- Rear side plate of a short outfeed conveyor; 40 a year.
- Datum: the drive pulley's axis; x toward the grinding rail, z up. The inner face lies 30 behind the belt's middle.
- Belt: 58 wide, top at z 39.3, pull up to 375 N.
- Bearing at the datum: 32 x 9. Idler axle: 15 thick, at x 245, must slide in by 7.5; its M6 jack screw pushes against this part at x 230.
- M6 screws pass into the belt's bed at (75, 25) and (170, 25), and into a chute at (-70, 0) and (-135, -22).
- Support: an iron tongue, x 260 to 345, z -86 to -51. M8 screws at x 280 and 320, z -71.2, come through it from the front and stand out 13.
- Allow 100 N of weight at the datum.
- Limits: a wall at x -158; a ledge at the tongue's foot, x 260 to 345, at z -86.2 and 17 deep from the inner face, on which the plate may stand; floors below, the highest at z -87.4; a gutter's side 18 behind the inner face; a rail over x 298 and beyond, from z 8.8.
- Rinse water and grit.

The plate carries bearing, axle, bed and chute, and hangs from the tongue at one end. It is laser-cut from 12 mm 6061-T6, then machined for the bearing and threads, and anodised against the rinse water.

Twelve millimetres hold the 9 mm bearing seat with a 3 mm shoulder behind it, and give the M8 screws 12 mm of thread, so no nuts are needed at the back.

The outline is 494 long and 124.5 high. Its top lies at 38.3, 1 mm under the belt's surface, so the work passes over it. Beyond x 285 the plate drops to z -25 and runs under the rail to the tongue. The left end stops 4 mm before the wall.

The axle's slot is 15.2 high and open to the right, so the complete idler slides in. Its closed end at x 230 takes the jack screw.

The 100 N weight acts 300 from the middle of the M8 screws. As these are 40 apart, the nearer one takes 30 N m / 0.04 m + 50 N = 800 N.

The part in build123d (millimetres):

```python
"""Outfeed rear side."""

from build123d import *

BELT_TOP = 830.5
T10_D = 74.6
T10_BACK = 2
CONVEYOR_Z = BELT_TOP - T10_BACK - T10_D / 2
OUTFEED_X = -1440
OUTFEED_L = 245
CONVEYOR_GAP = 60
CONVEYOR_T = 12
TAKE_UP = 15
SMALL_BEARING = (15, 32, 9)
CONVEYOR_OUT = CONVEYOR_GAP / 2 + CONVEYOR_T
OUTFEED_BOLTS = (-1160, -1120)
TONGUE_Z = 720
OUTFEED_BED_SCREWS = (75, 170)
BED_SCREW_Z = 25
CHUTE_SCREWS = [(-70, 0), (-135, -22)]
ADAPTER_SCREWS = [(-30, 0), (30, 0)]
CLEAR = {4: 4.5, 5: 5.5, 6: 6.6, 8: 9, 10: 11, 12: 13.5, 16: 17.5}
ADD, CUT = Mode.ADD, Mode.SUBTRACT
RIGHT = (1, 0, 0)
REAR = (0, 1, 0)
UP = (0, 0, 1)
CENTRE = [(0, 0)]


def ends(span):
    return sorted(span) if isinstance(span, (tuple, list)) else (-span / 2, span / 2)


def rectangle(u, v, radius=0):
    (u0, u1), (v0, v1) = ends(u), ends(v)
    return [(u0, v0, radius), (u1, v0, radius), (u1, v1, radius), (u0, v1, radius)]


def across(axis, level):
    """The plane across an axis at that level, and the way of the axis."""
    return {"x": (Plane.YZ.offset(level), RIGHT), "y": (Plane.XZ.offset(-level), REAR), "z": (Plane.XY.offset(level), UP)}[axis]


def outline(corners):
    """A sketch through corners (u, v) or (u, v, radius)."""
    with BuildSketch(mode=Mode.PRIVATE) as sketch:
        with BuildLine():
            Polyline([c[:2] for c in corners], close=True)
        make_face()
        for u, v, radius in (c for c in corners if len(c) == 3 and c[2]):
            fillet(sketch.vertices().sort_by_distance((u, v, 0))[0], radius)
    return sketch.sketch


def pull(sketch, axis, span, mode=ADD):
    low, high = ends(span)
    plane, way = across(axis, low)
    add(extrude(plane * sketch, high - low, dir=way, mode=Mode.PRIVATE), mode=mode)


def prism(axis, corners, span, mode=ADD):
    pull(outline(corners), axis, span, mode)


def plate(axis, u, v, span, radius=0, mode=ADD):
    prism(axis, rectangle(u, v, radius), span, mode)


def rounds(axis, d, span, at=CENTRE, mode=ADD):
    with BuildSketch(mode=Mode.PRIVATE) as sketch, Locations(*at):
        Circle(d / 2)
    pull(sketch.sketch, axis, span, mode)


def holes(axis, d, span, at=CENTRE):
    rounds(axis, d, span, at, CUT)


def conveyor_side(side, corners, length, bolts, screws, driven):
    """A side plate, -1 in front and 1 behind, about the drive pulley's axis: bearing seat, take-up slot and holes."""
    inner = side * CONVEYOR_GAP / 2
    thick = (inner, side * CONVEYOR_OUT)
    prism("y", corners, thick)
    holes("y", 27, thick)
    holes("y", SMALL_BEARING[1], (inner, inner + side * SMALL_BEARING[2]))
    plate("y", (length - TAKE_UP, length + 60), 15.2, thick, 3, CUT)
    holes("y", CLEAR[8] if side < 0 else 8, thick, [(x, TONGUE_Z - CONVEYOR_Z) for x in bolts])
    holes("y", CLEAR[6], thick, screws)
    if driven:
        holes("y", 6, thick, ADAPTER_SCREWS)


SIDE_Z = (TONGUE_Z - 15 - CONVEYOR_Z, BELT_TOP - 1 - CONVEYOR_Z)
side = 1

low, high = SIDE_Z
corners = [(-154, low, 4), (OUTFEED_L + 95, low, 4), (OUTFEED_L + 95, -25, 4), (OUTFEED_L + 40, -25, 8), (OUTFEED_L + 40, high, 4), (-154, high, 4)]
screws = [(x, BED_SCREW_Z) for x in OUTFEED_BED_SCREWS] + CHUTE_SCREWS
with BuildPart() as part:
    conveyor_side(side, corners, OUTFEED_L, [x - OUTFEED_X for x in OUTFEED_BOLTS], screws, side < 0)

result = part.part
```
